Ten lines leave a robot's column through its side wall and climb outside it. This part covers and guides them.

Heights from the top of the column's foot plate:
- The wall is flat steel. The lines come out of an opening 44 mm wide, from 1,034 to 1,164 mm.
- Seven lines, of 8 mm at most, turn off forward at about 1,380 mm into a drag chain. The chain's bracket begins 57 mm ahead of the opening's centreline.
- Three lines, of 10, 6 and 4 mm, go on up and enter a 20 mm conduit above 1,700 mm.
- A fitter must be able to get at the lines where they branch.
- Dust, loose pellets and the odd knock.
- 100 a year.

A channel with its open side against the wall needs no back, so two bends in 2 mm DC01 make the whole section. It is 50 mm wide, which covers the 44 mm opening, and 40 mm deep. Inside, 46 x 38 mm holds ten lines that fill about a fifth of it, so they can be drawn in one after another. Its side stays 32 mm from the chain's bracket.

The forward side has a way out 50 mm high and 30 mm deep, from 1,356 to 1,406 mm. Beside it, the front has a 24 x 48 mm window for the fitter's fingers. Two 5.4 mm holes take clinch nuts for its cover, as 2 mm sheet is too thin for an M4 thread. Square-cut edges could cut fingers and chafe the seven lines, so the edges of both openings are broken by 0.5 mm on both faces. After painting, push-on rubber edging for 2 mm sheet goes round the way out. It may reach 6 mm over the sheet at most, as the bend begins there.

The channel is 1,758.5 mm long and starts at the foot, though its lowest metre carries no line. It is welded to the column and painted with it.

The top is 46 x 38 mm round a 20 mm conduit. Left open, it would let dust and pellets fall in and pile up on the foot plate, with no way out. So the conduit is led 40 mm down into the channel, and a foam rubber plug of 48 x 40 mm, 30 mm high and slit to a 20 mm hole, is pushed in round it, flush with the top, once the lines are drawn in. Fingers and three lines pass the top's edges too, so these are broken by 0.5 mm as well.

The model, in CadQuery:

```python
"""Cable duct."""

import cadquery as cq

GRIND = 0.5  # ground off a plate where a bearing, guide or flange sits
SHOULDER = 2  # the step that locates a slewing ring or a guide block
EDGE_BREAK = 0.5  # at 45 degrees, on cut edges that a hand or a line meets


def both(size, middle=0):
    return (middle - size, middle + size)


FLOOR_T = 20
DRUM_H = 225
DECK_T = 20
DECK_Z = FLOOR_T + DRUM_H
RING_Z = DECK_Z + DECK_T - SHOULDER
RING_H = 56
TABLE_T = 25
TABLE_Z = RING_Z + RING_H - SHOULDER
FOOT_Z = TABLE_Z + TABLE_T
FOOT_T = 20 - GRIND
COLUMN_Z = FOOT_Z + FOOT_T
SHEET = 2
DUCT_W = 50
DUCT_DEPTH = 40
DUCT_TOP = 2120
DUCT_OUT = 1750
DUCT_COVER_Z, DUCT_COVER_HOLES = 1725, [(0, v) for v in both(34)]


def block(xs, ys, zs):
    return (
        cq.Workplane("XY")
        .box(xs[1] - xs[0], ys[1] - ys[0], zs[1] - zs[0])
        .translate((sum(xs) / 2, sum(ys) / 2, sum(zs) / 2))
    )


height = (0, DUCT_TOP - COLUMN_Z)
cover_z = DUCT_COVER_Z - COLUMN_Z

# bent sheet, with an inside radius of SHEET
outside = block(both(DUCT_W / 2), (-DUCT_DEPTH, 0), height).edges("|Z and <Y").fillet(2 * SHEET)
inside = block(both(DUCT_W / 2 - SHEET), (SHEET - DUCT_DEPTH, 0), height).edges("|Z and <Y").fillet(SHEET)

duct = (
    outside.cut(inside)
    .cut(block((0, DUCT_W), (-30, 0), both(25, DUCT_OUT - COLUMN_Z - 8)))  # way out to the drag chain, with rubber edging after painting
    .cut(block(both(12), (-DUCT_DEPTH, -30), both(24, cover_z)))  # draw-in window
)

# window, way out and top, on both faces of the sheet
duct = (
    duct.edges()
    .filter(lambda e: e.Center().z > cover_z - 25 and e.Center().y < -1 and e.Length() > SHEET + 0.1)
    .chamfer(EDGE_BREAK)
)

# for self-clinching nuts
duct = (
    duct.copyWorkplane(cq.Workplane("XZ", origin=(0, -DUCT_DEPTH, cover_z)))
    .pushPoints(DUCT_COVER_HOLES)
    .circle(5.4 / 2)
    .cutBlind(-SHEET)
)

result = duct
```
